Coolant must stay out of the joint between a motor housing and the hollow pedestal that carries its power socket, to IP65. The pedestal's foot has a flat face of 39 × 41 mm, rounded out to 41 × 43 mm, the longer side along the motor. It stands on two pads 1.2 mm high, which reach from 9.6 to 16.6 mm on each side of its centre and 9 mm forward and back. The housing is flat there, with a window 20 mm wide and 9 mm long centred 13.5 mm behind the foot's centre. Three phase leads 2.4 mm thick rise through it 15.5 mm behind the centre, 6.7 mm apart, and must not rub on the window's edges. They then pass an opening in the pedestal's 3 mm floor, 18 × 33.6 mm about the foot's centre and drawn in to 17.7 × 33.3 mm at the foot, and must not rub on its edges either. An earth screw 4.5 mm behind the centre and a set screw 12 mm ahead of it need free space. Oil mist is usual; 10,000 a year.

Two jobs fall to one flat piece: sealing the foot and guarding the leads. NBR stands the oil, and sheet cut on a steel-rule die needs only a cheap tool.

The sheet is 1.5 mm thick. The pads stop the pedestal at 1.2 mm, so the rubber is squeezed by a fifth however hard the screws are tightened. The outline is 40 × 42.5 mm, which fills the foot's flat face.

The middle is open, 33.8 × 18.6 mm round the pads with 0.3 mm to spare, and the opening runs on forward for the set screw. About 2.5 mm of pressed rubber remains at the narrowest places.

Toward the rear the sheet stays whole and bridges the housing's window. Three 3 mm holes pass the leads there and hold them away from the window's edges. The sheet lies on the window, not in it, so air parts an upright lead from the housing: 0.8 mm at the least, with the lead hard over in its hole.

With the leads where they rise, the gasket alone can't keep them off the pedestal. Their backs stand 16.7 mm behind the centre, and up to 17 mm with the play in the holes, but the rear edge of the pedestal's opening lies at 16.6 mm, so they rub on it. The pedestal's designer is therefore asked to bevel that edge, over the opening's full width, back to 18 mm at the foot, level with the housing's window. Through the floor alone the bevel would end at 16.8 mm, and the pedestal's rear wall stands at 16.9 mm just above, so it must run on into that wall, to 10 mm above the foot, where it ends at 17.2 mm, clear of the leads, which already lean forward to the socket there. 2.5 mm of pressed rubber still remains behind it, so the gasket needs no change. Until the pedestal has this bevel the leads rub, and no motor should be wired.

The part in build123d (millimetres):

```python
"""Pedestal gasket. It lies round the pedestal's pads, and is the grommet that keeps the phase leads off the edges of the housing's window."""

import math
from build123d import *

LEAD_Z = 107.5  # where the phase leads, in glass-braided silicone, rise; like PEDESTAL_Z, measured back from the motor's flange face
GASKET_T = 1.5
PEDESTAL = (42, 44, 27.3)  # across, along, high
PEDESTAL_Z = 92
PEDESTAL_WINDOW = (18, 33.6)  # the opening in the pedestal's floor: across, along
PEDESTAL_PAD = (9.6, 16.6, 9)  # from x, to x, to each side
PHASE_PAD_R = 54.9
PHASE_PAD_ANGLES = (83, 90, 97)


def polar(r, angle):
    return (r * math.cos(math.radians(angle)), r * math.sin(math.radians(angle)))


def panel(plane, u0, u1, v0, v1, radius=0):
    """A rectangle between limits."""
    with BuildSketch(plane) as sketch:
        with Locations(((u0 + u1) / 2, (v0 + v1) / 2)):
            if radius:
                RectangleRounded(abs(u1 - u0), abs(v1 - v0), radius)
            else:
                Rectangle(abs(u1 - u0), abs(v1 - v0))
    return sketch.sketch


CUT = Mode.SUBTRACT
PHASE_PADS = [polar(PHASE_PAD_R, a) for a in PHASE_PAD_ANGLES]

(across, along), (_, far, half) = PEDESTAL_WINDOW, PEDESTAL_PAD
with BuildPart() as gasket:
    with BuildSketch():
        RectangleRounded(PEDESTAL[0] - 2, PEDESTAL[1] - 1.5, 2)
        RectangleRounded(2 * far + 0.6, 2 * half + 0.6, 1.5, mode=CUT)
        add(panel(Plane.XY, -across / 2, across / 2, 0, along / 2, 1.5), mode=CUT)
        with Locations(*[(x, PEDESTAL_Z - LEAD_Z) for x, _ in PHASE_PADS]):
            Circle(1.5, mode=CUT)
    extrude(amount=GASKET_T)

result = gasket.part
```
